Needed: the plate at the top of a jack that presses against a semi-trailer's flat steel underside, 2,000 a year, outdoors.

Its own underside is 985 mm above the floor with the jack lowered, and its top may not stand above 1,050 mm. It should be at least 150 mm across so that the driver can place it by eye, and it may meet the trailer at any angle round its axis.

Underneath, on the same axis, a hard steel disc 43.6 mm across (42.6 mm flat) carries the load. Round it a steel ring, 63.5 mm outside and 44 mm inside, is to be welded on; the ring only locates the plate.

The load is 445 kN, normally from a stiff frame member across the middle. Tell me what happens if it is spread over the whole face instead.

Any angle round the axis means a round plate. I take 200 mm across and 15 mm thick, laser-cut from S355, which welds to the ring. The rim is turned with 1.5 mm chamfers so that it has no sharp edge. Six shallow rings, 0.3 mm deep, are engraved in the top during cutting.

With the load over the middle, the plate is squeezed between frame and disc: 445,000 N on 1,425 mm² is 312 MPa, under the steel's 355.

Spread evenly, the load is too much. About 90% of it then lies outside the welded ring, at a mean lever of 40 mm, and the plate yields right through at about 335 kN. It dishes rather than breaks. A thicker plate would cure that, at about 1.2 kg for every 5 mm. I keep 15 mm, and the instructions must say to set the middle under a frame member.

CAD program (CadQuery, mm):

```python
"""Cap."""

import cadquery as cq

CAP_D = 200
CAP_T = 15
CAP_EDGE = 1.5
CAP_RINGS, CAP_RING_FIRST, CAP_RING_STEP, CAP_RING_W = 6, 8, 15, 1.2
CAP_RING_DEPTH = 0.3  # engraved as the plate is cut

cap = cq.Workplane("XY").circle(CAP_D / 2).extrude(CAP_T).edges("%CIRCLE").chamfer(CAP_EDGE)

for k in range(CAP_RINGS):
    r = CAP_RING_FIRST + k * CAP_RING_STEP
    ring = (
        cq.Workplane("XY")
        .workplane(offset=CAP_T)
        .circle(r + CAP_RING_W / 2)
        .circle(r - CAP_RING_W / 2)
        .extrude(-CAP_RING_DEPTH)
    )
    cap = cap.cut(ring)

result = cap
```
